A slow granulator for moulding sprues breaks them with two hooks on one rotor, before toothed rollers nibble the fragments. Design the hook.

- Sprues: unfilled thermoplastics, up to 200 mm across and 6 mm thick. One needs about 1.1 kN to cut.
- Shaft: 45 mm, with one straight key along it, hardened and tempered to 45 HRC, 14 mm wide and standing out to a radius of 26 mm. The two hooks sit on it a quarter turn apart.
- Rollers clamp the hook from both sides. Their end faces are 86 mm across and 14.5 mm apart.
- The hook passes between fixed combs 15.5 mm apart, and inside troughs of 127 mm radius.
- Rotor: 33.6 rpm and 175 N m, or 400 N m at stall, in either direction. One hook may take all of it.
- 600 a year.

The rated torque must still cut a sprue at the hook's tip. A tip radius of 125 mm gives 175 / 0.125 = 1.4 kN against the 1.1 kN needed, and clears the troughs by 2 mm.

The hook is milled from a laser-cut blank of D2 tool steel, broached, hardened and ground. Its 14.5 mm thickness leaves 0.5 mm to the comb on each side.

Each of the two opposite arms has three round gullets in either flank. They are bevelled by 30° from one face down to a 3 mm square land, which leaves a cutting edge on the other face. The arms are symmetrical, so edges also lead when the rotor reverses.

Two keyways, 90° apart, let one pattern fit both places on the straight key. If one hook takes the whole stall torque, the key presses with 400 / 0.0234 = 17 kN on 4.1 × 14.5 mm. That is about 290 MPa, which the hardened steel carries.

The model, in FreeCAD:

```python
"""Hook."""

import FreeCAD as App
import Part
from FreeCAD import Vector
from math import radians, tan

ROLLER_D = 100
HOOK_D, HOOK_T = 250, 14.5
HOOK_ARM = [(34, 30), (40, 57), (53, 68), (50, 76), (44, 97), (26, 103), (22, 126)]  # half width, distance from the axis along the arm
HOOK_GULLETS = [(32, 115, 14), (50, 85, 12), (48, 44, 16)]  # centre's distance from the arm's middle line, and from the axis along the arm; cutter's radius
HOOK_BEVEL, HOOK_LAND = 30, 3  # the gullets' slope, and the square edge left under it
STAGGER = 90  # between the hook's two keyways
BORE_D = 45
ROTOR_KEY = (14, 9, 250)
ROTOR_KEY_SINK = 5.5
KEY_ROOM = 0.3
KEY_EDGE = 0.5
KEYWAY_TOP = BORE_D / 2 + ROTOR_KEY[1] - ROTOR_KEY_SINK + KEY_ROOM
ORIGIN = Vector(0, 0, 0)
Z = Vector(0, 0, 1)
SIDES = (-1, 1)


def both_halves(half):
    return [(-u, v) for u, v in reversed(half)] + list(half)


def prism(points, z, height):
    outline = [Vector(x, y, z) for x, y in points]
    return Part.Face(Part.makePolygon(outline + outline[:1])).extrude(Z * height)


def keyed_bore():
    """Bore 45 H7 with two keyways, DIN 6885."""
    bore = Part.makeCylinder(BORE_D / 2, 2 * HOOK_T, Z * -HOOK_T)
    key = Part.makeBox(ROTOR_KEY[0], KEYWAY_TOP, 2 * HOOK_T, Vector(-ROTOR_KEY[0] / 2, 0, -HOOK_T))
    outer = [e for e in key.Edges
             if abs(e.CenterOfMass.z) < 1e-6
             and abs(e.CenterOfMass.y - KEYWAY_TOP) < 1e-6
             and e.BoundBox.ZLength > HOOK_T]
    key = key.makeFillet(KEY_EDGE, outer)
    return bore.fuse([key, key.rotated(ORIGIN, Z, -STAGGER)]).removeSplitter()


def gullet(radius):
    """A gullet's cutter on the Z axis: straight at the land, then flaring to the top."""
    bevel = HOOK_T - HOOK_LAND
    top_radius = radius + bevel * tan(radians(HOOK_BEVEL))
    low, high = -HOOK_T / 2, HOOK_T / 2
    profile = Part.makePolygon([
        Vector(0, 0, low),
        Vector(radius, 0, low),
        Vector(radius, 0, low + HOOK_LAND),
        Vector(top_radius, 0, high),
        Vector(0, 0, high),
        Vector(0, 0, low),
    ])
    return Part.Face(profile).revolve(ORIGIN, Z, 360)


arm = prism(both_halves(HOOK_ARM), -HOOK_T / 2, HOOK_T)
# the cylinder's seam is turned into the arm
core = Part.makeCylinder(ROLLER_D / 2, HOOK_T, Z * (-HOOK_T / 2)).rotated(ORIGIN, Z, 90)
hook = core.fuse([arm, arm.rotated(ORIGIN, Z, 180)]).removeSplitter()
hook = hook.common(Part.makeCylinder(HOOK_D / 2, 2 * HOOK_T, Z * -HOOK_T))

for across, along, radius in HOOK_GULLETS:  # bevelled, so that each leaves a cutting edge
    for side in SIDES:
        cutter = gullet(radius).translated(Vector(across, side * along, 0))
        hook = hook.cut(cutter)
        hook = hook.cut(cutter.rotated(ORIGIN, Z, 180))

hook = hook.cut(keyed_bore())

result = hook.removeSplitter()
Part.show(result)
```
